The turner tightens a lathe chuck by turning this gear with a loose 14 mm square key from the rim. Positions are in mm from the chuck's axis, along the gear's own axis, which is radial.

- Bearings in the body: a 38 bore from 125 (the rim) in to 100, and a 15 bore in the hub from 62 in to 48.5. The gear goes in from the rim.
- It drives a ring of 66 straight bevel teeth, module 3, toothed from 71 to 99, with the common apex on the chuck's axis. Ratio 6.6.
- A fixed round pin of 6.4 diameter crosses at 113, its centre 17.5 from the gear's axis. It must hold the gear against outward thrust.
- Load: 150 N m in use and 320 N m at the overload, when the thrust is 2.2 kN.
- Chips collect in the keyhole.
- Three per chuck, 9,000 a year.

A ratio of 6.6 to 66 teeth leaves ten here. They are small for 320 N m, so the steel is 16MnCr5 with a 0.6 mm case at 58 HRC. I turn the blank, broach the socket, mill the teeth, harden, then grind the journals.

The tips measure 36.1 mm at the large end and so pass the 38 mm bore. Behind them a 23 mm neck gives the cutter room to run out. It is also the weakest round section: with the 14.5 mm socket drilling inside, 320 N m gives 159 MPa in shear.

The head runs in the rim and a 15 mm pilot in the hub, so the teeth are carried on both sides. A groove 6.8 mm wide and 27.5 mm across at its bottom takes the pin with 0.4 mm of end play. The socket is 14.1 mm square and 18 mm deep, and the drilling goes 4 mm further, so chips don't keep the key from seating.

The part in CadQuery (millimetres):

```python
"""Pinion."""

from math import acos, asin, atan, cos, degrees, pi, radians, sin, sqrt, tan
import cadquery as cq

EDGE = 0.5
FIT = 0.05
DRILL_POINT = 140
MODULE, PINION_TEETH, RING_TEETH = 3, 10, 66
ADDENDUM, SHIFT, THICKER, BACKLASH = 0.9, 0.1, 0.12, 0.25  # backlash in mm at the heel
VEE_CUTTER = 60  # it cuts a whole flank of the ring in one pass, and sets the pressure angle
TOE_R = 71
HEEL_R = MODULE * RING_TEETH / 2
SPACE_ENDS = (0.69, 1.025)  # a tooth space runs out past toe and heel, as shares of the cone's length
PITCH_CONE = atan(PINION_TEETH / RING_TEETH)
PRESSURE = asin(sin(radians(VEE_CUTTER / 2)) / cos(PITCH_CONE))  # about 30 degrees, for broad roots and flat curves on a small pinion
CONE_LENGTH = HEEL_R / cos(PITCH_CONE)
PINION_TIP = tan(PITCH_CONE + atan((ADDENDUM + SHIFT) * MODULE / CONE_LENGTH))  # slope of the tips
HEAD_D, HEAD_FROM, HEAD_TO, NECK_D = 38, 104, 123, 23
PILOT_D = 15
PILOT_FROM = 50
GROOVE_D, GROOVE_W, GROOVE_AT, GROOVE_R = 27.5, 6.8, 113, 1.5  # takes the fixed pin
SOCKET, SOCKET_R, SOCKET_DEEP, SOCKET_DRILL, CHIP_ROOM = 14.1, 0.8, 18, 14.5, 4  # for the 14 mm square chuck key


def polar(radius, angle):
    return radius * cos(radians(angle)), radius * sin(radians(angle))


def turned(points):
    """Revolves a half section of (radius, height) points about Z."""
    return cq.Workplane("XZ").polyline(points).close().revolve(360, (0, 0, 0), (0, 1, 0))


def drilled(drill, deep):
    """A drilled hole along +Z, with the drill's point."""
    point = drill / 2 / tan(radians(DRILL_POINT / 2))
    return turned([(0, 0), (drill / 2, 0), (drill / 2, deep), (0, deep + point)])


def space_section(teeth, cone, shift, thicker):
    """One tooth space on the back cone, about the pitch point: involute flanks and a round root."""
    pitch_r = MODULE * teeth / 2 / cos(cone)
    base_r = pitch_r * cos(PRESSURE)
    width = MODULE * (pi / 2 - 2 * shift * tan(PRESSURE) - thicker) + BACKLASH / 2
    start = width / 2 / pitch_r - tan(PRESSURE) + PRESSURE
    low = tan(acos(min(1, base_r / (pitch_r - (ADDENDUM - shift + 0.05) * MODULE))))
    high = tan(acos(base_r / (pitch_r + (ADDENDUM + shift + 0.2) * MODULE)))
    rolls = [low + (high - low) * (i / 5) ** 0.7 for i in range(6)]  # roll angles of the involute, root to tip
    points = [polar(base_r * sqrt(1 + t * t), degrees(start + t - atan(t))) for t in rolls]
    flank = [(x - pitch_r, y) for x, y in points]
    other = [(x, -y) for x, y in flank]
    tip_x, tip_y = flank[-1]
    crown = tip_x + pitch_r - sqrt(pitch_r**2 - tip_y**2)
    return (
        cq.Workplane("XY")
        .spline(flank[::-1])
        .tangentArcPoint(other[0], relative=False)
        .spline(other)
        .threePointArc((crown, 0), flank[-1])
        .wire()
        .val()
    )


def tooth_space(teeth, cone, shift, thicker):
    """The space tapers toward the apex, which is the origin; the gear's axis is Z."""
    section = space_section(teeth, cone, shift, thicker)
    tilt = cq.Location((0, 0, 0), (0, 1, 0), degrees(cone))
    ends = [section.scale(size).moved(tilt * cq.Location((0, 0, size * CONE_LENGTH))) for size in SPACE_ENDS]
    return cq.Workplane(obj=cq.Solid.makeLoft(ends, True))


PINION_GEAR = (PINION_TEETH, PITCH_CONE, SHIFT, THICKER)


def pinion_section():
    pilot, head, neck, groove = (PILOT_D - FIT) / 2, (HEAD_D - FIT) / 2, NECK_D / 2, GROOVE_D / 2
    near, far = GROOVE_AT - GROOVE_W / 2, GROOVE_AT + GROOVE_W / 2
    return [(0, PILOT_FROM), (pilot - 1, PILOT_FROM), (pilot, PILOT_FROM + 1), (pilot, TOE_R - 1), (pilot + 1, TOE_R),
            (TOE_R * PINION_TIP, TOE_R), (HEEL_R * PINION_TIP, HEEL_R), (neck, HEEL_R), (neck, HEAD_FROM),
            (head - EDGE, HEAD_FROM), (head, HEAD_FROM + EDGE), (head, near), (groove, near), (groove, far), (head, far),
            (head, HEAD_TO - 1), (head - 1, HEAD_TO), (0, HEAD_TO)]


pinion = (
    turned(pinion_section())
    .edges("%CIRCLE")
    .filter(lambda e: round(2 * e.radius(), 3) in (GROOVE_D, NECK_D))
    .fillet(GROOVE_R)
)

space = tooth_space(*PINION_GEAR)
for i in range(PINION_TEETH):
    pinion = pinion.cut(space.rotate((0, 0, 0), (0, 0, 1), (i + 0.5) * 360 / PINION_TEETH))

# key socket
pinion = pinion.cut(
    drilled(SOCKET_DRILL, SOCKET_DEEP + CHIP_ROOM).rotate((0, 0, 0), (1, 0, 0), 180).translate((0, 0, HEAD_TO))
)
pinion = pinion.cut(
    cq.Workplane("XY", origin=(0, 0, HEAD_TO))
    .rect(SOCKET, SOCKET)
    .extrude(-SOCKET_DEEP)
    .edges("|Z")
    .fillet(SOCKET_R)
)

result = pinion
```
